A sliding ram of about 125 kg needs a striker for each end of its travel, fixed under its 12 mm thick steel sole. At up to 0.5 m/s the striker meets a rubber buffer, 40 mm in diameter, whose axis lies 21 mm below the sole. Allow 5 kN, with the drive still pushing. In between, the striker passes over steel bridges 30 mm below the sole and over inductive switches whose tops are 29 mm below it. The switches must see it and have a range of 4 mm. Guide blocks leave 33 mm free on either side of the ram's centreline. With two per machine, 300 are made a year.

The striker's height is set by what it passes over. At 27 mm it clears the bridges by 3 mm and the switches by 2 mm, half their range. It then reaches 6 mm below the buffer's axis and covers more than half of its face.

A solid block of mild steel serves as stop and switch target at once. It is milled in two set-ups. Its 40 mm width equals the buffer's diameter and leaves 13 mm to the guide blocks.

Two M8 screws stand in line with the travel, 26 mm apart. With the force 21 mm below the sole, 5 kN tips the block with 105 N m, and the more loaded screw carries about 2.5 kN. The 50 mm length leaves 5 mm of metal outside each counterbore. These are 8.5 mm deep and sink the 8 mm heads, so nothing touches the switches.

The model, in CadQuery:

```python
"""Y dog, the ram's striker. z = 0 lies against the sole and z points down, away from it; y runs along the travel."""

import cadquery as cq

CLEARANCE = {3: 3.4, 4: 4.5, 5: 5.5, 6: 6.6, 8: 9, 10: 11}
COUNTERBORE = {4: (8, 4.5), 5: (10, 6), 6: (11, 6.5), 8: (14, 8.5)}


def grid(xs, ys):
    return [(x, y) for x in xs for y in ys]


def both(v, middle=0):
    return (middle - v, middle + v)


DOGS = {"Y dog": ((40, 50, 27), 8, grid([0], both(13))), "Dog": ((30, 30, 25), 5, grid([0], both(8)))}  # size, screw, holes


def dog_block(name):
    (w, length, h), screw, points = DOGS[name]
    return (
        cq.Workplane("XY")
        .box(w, length, h, centered=(True, True, False))
        .faces(">Z")
        .workplane(origin=(0, 0, h))
        .pushPoints(points)
        .cboreHole(CLEARANCE[screw], *COUNTERBORE[screw])
    )


result = dog_block("Y dog")
```
